- Inside a robot joint, a cable tube turns within a fixed circuit board that reads its angle. This part centres the board on the tube, then steadies the tube's end.
- Datum: the board's lower face. The board is 1.6 thick with a 34 hole.
- The tube's journal is 31.7 across, aluminium, and turns at up to 20 rpm, back and forth.
- A magnet ring on the tube turns above the board, its underside at 3.6.
- Loads are a few newtons from the cables. No grease may reach the board.
- Running play should be about 0.1.
- 600 a year.

Only 1.15 mm lies between journal and board, and the bearing must run dry at about 33 mm/s. Acetal does both and is easily turned from rod.

The outside is 34.1, a press fit of 0.1 in the board. With a wall this thin, pressing closes the bore by about the same amount. I therefore bore it to 31.92: it becomes 31.82, which leaves 0.12 of play on the journal.

A flange of 36.1 x 1.5 rests on the board's upper face and stops the bush from going through. Its top lies at 3.1, half a millimetre under the magnet ring, so the ring keeps the bush in even if the press fit relaxes. Small chamfers lead it into the board and over the tube.

The part in build123d (millimetres):

```python
"""Tube bush 32. Centres the encoder board on the tube before the posts are tightened, and then steadies the tube's far end. The encoder ring shuts it in."""

from dataclasses import dataclass
from build123d import *

@dataclass(frozen=True)
class Bundle:
    contacts: int  # and wires, side by side, for each pole of the motor supply
    wire: str
    d: float
    grommet: int


TRUNK = Bundle(4, "AWG18", 6.8, 26)
BRANCH = Bundle(2, "AWG22", 4.4, 16)


@dataclass(frozen=True)
class Size:
    name: int
    ratio: int
    d: float  # across the seams
    hub: float  # mating face to the port's axis
    port: float  # axis to the port's face
    blend: float
    band: float  # width of the seam band and length of the spigot
    socket: float
    screw: int
    screws: int
    seam_screw: int  # lengths
    gear_screw: int
    gear_d: float
    gear_z: float
    gear_l: float
    gear_pcd: float
    spline_d: float
    spline_l: float
    spline_pcd: float
    flex_d: float
    plate: float
    bearing: int
    journal: float
    bearing_d: float
    stator_d: float
    stator_l: float
    stator_bore: float
    shaft_bore: float
    tube_d: float
    brake: float  # the radius from which the brake pack is laid out
    pivot_x: float  # of the brake's lever
    preload_r: float
    waves: int  # of the brake's wave washer
    wave_t: float
    hoop: float  # width of the ratchet's ring
    disc_t: float  # of the disc spring that presses it
    cap_post: int

    r = property(lambda s: s.d / 2 + 1)
    room = property(lambda s: s.r - CAST_WALL)
    post_r = property(lambda s: s.r - 9)
    board_r = property(lambda s: s.room - 1.2)
    notch_x = property(lambda s: s.board_r - s.band - 2)
    clip_x = property(lambda s: s.board_r - 4.8)  # the camera line's clip, on the notch's side
    plug_x = property(lambda s: s.tube_d / 2 + s.band - 2)  # the drive board's two line sockets, either side of the tube
    tail_d = property(lambda s: s.journal - 1)  # under rotor and ratchet
    slip_d = property(lambda s: s.tail_d + 2 * s.hoop)
    tip_d = property(lambda s: s.tail_d - 2)  # the seats of the two encoder rings, on shaft and tube
    neck_d = property(lambda s: s.tube_d - 2)
    line = property(lambda s: TRUNK if s.name == 32 else BRANCH)  # the one in its tube
    port_line = property(lambda s: BRANCH if s.name == 17 else TRUNK)
    motor_y = property(lambda s: s.post_r - s.band / 2)
    brake_x = property(lambda s: 8 - s.brake - SOLENOID_BACK)
    floor_z = property(lambda s: s.gear_z - FLANGE_WEB)
    race_z = property(lambda s: s.gear_z + s.spline_l + 2)
    brim_z = property(lambda s: s.gear_z + s.gear_l)
    seat_z = property(lambda s: s.brim_z + s.plate)
    stator_z = property(lambda s: s.seat_z + 1)
    wall_z = property(lambda s: s.stator_z + s.stator_l + 1)
    deck = property(lambda s: s.wall_z + END_WALL)
    lead_z = property(lambda s: s.wall_z - 6)
    encoder_z = property(lambda s: s.deck + RING_T + LOW_POST)
    neck_z = property(lambda s: s.encoder_z + BOARD_T + SENSOR_ROOM)
    drive_z = property(lambda s: s.encoder_z + BOARD_T + MID_POST)
    coupling_z = property(lambda s: s.drive_z + BOARD_T + min(s.cap_post - 3, 18))  # of the camera line's plug pair
    boss_z = property(lambda s: s.drive_z + BOARD_T + s.cap_post)
    top = property(lambda s: s.boss_z + CAP_WALL + NOTCH_DEPTH)
    rim_z = property(lambda s: s.hub + s.d / 2 + s.blend + 1)  # the slanted rim's highest point


SIZE_32 = Size(32, ratio=120, d=148, hub=87, port=93, blend=4.5, band=13, socket=136, screw=5, screws=12, seam_screw=12, gear_screw=45,
               gear_d=142, gear_z=9, gear_l=44, gear_pcd=132, spline_d=110, spline_l=15, spline_pcd=100, flex_d=82, plate=6,
               bearing=6809, journal=45, bearing_d=58, stator_d=115, stator_l=50, stator_bore=74, shaft_bore=35, tube_d=32,
               brake=34, pivot_x=34, preload_r=53, waves=8, wave_t=0.5, hoop=3, disc_t=0.8, cap_post=35)
CAST_WALL = 3.5
FLANGE_WEB = 11.5
END_WALL = 6
TUBE_SKIM = 0.3
BUSH_FLANGE = 1.5
BUSH_GRIP, BUSH_PLAY = 0.1, 0.12  # pressing in closes the thin bush's bore by the whole grip; the play is what is left then
SENSOR_ROOM = 2
CAP_WALL = 2.3
NOTCH_DEPTH = 6
BOARD_T = 1.6
LOW_POST = 14
MID_POST = 8
RING_T = 2
SOLENOID_BACK = 23


def turned(half, mode=Mode.ADD, on=Plane.XY):
    """Revolves a half section of (radius, height) or (radius, height, chamfer) about the plane's normal."""
    points = []
    for before, corner, after in zip(half[-1:] + half, half, half[1:] + half[:1]):
        here = Vector(corner[:2])
        points += [here + (Vector(p[:2]) - here).normalized() * corner[2] for p in (before, after)] if len(corner) > 2 else [here]
    with BuildSketch(Plane(on.origin, -on.x_dir, on.y_dir)) as section:
        with BuildLine():
            Polyline(*points, close=True)
        make_face()
    revolve(section.sketch, Axis(on.origin, on.z_dir), mode=mode)


def bush_section(s):
    bore, seat = (s.tube_d - TUBE_SKIM + BUSH_GRIP + BUSH_PLAY) / 2, (s.tube_d + BUSH_GRIP) / 2 + 1
    return [(bore, 0, 0.3), (seat, 0, 0.3), (seat, BOARD_T), (seat + 1, BOARD_T), (seat + 1, BOARD_T + BUSH_FLANGE), (bore, BOARD_T + BUSH_FLANGE)]


s = SIZE_32

with BuildPart() as bush:
    turned(bush_section(s))

result = bush.part
```
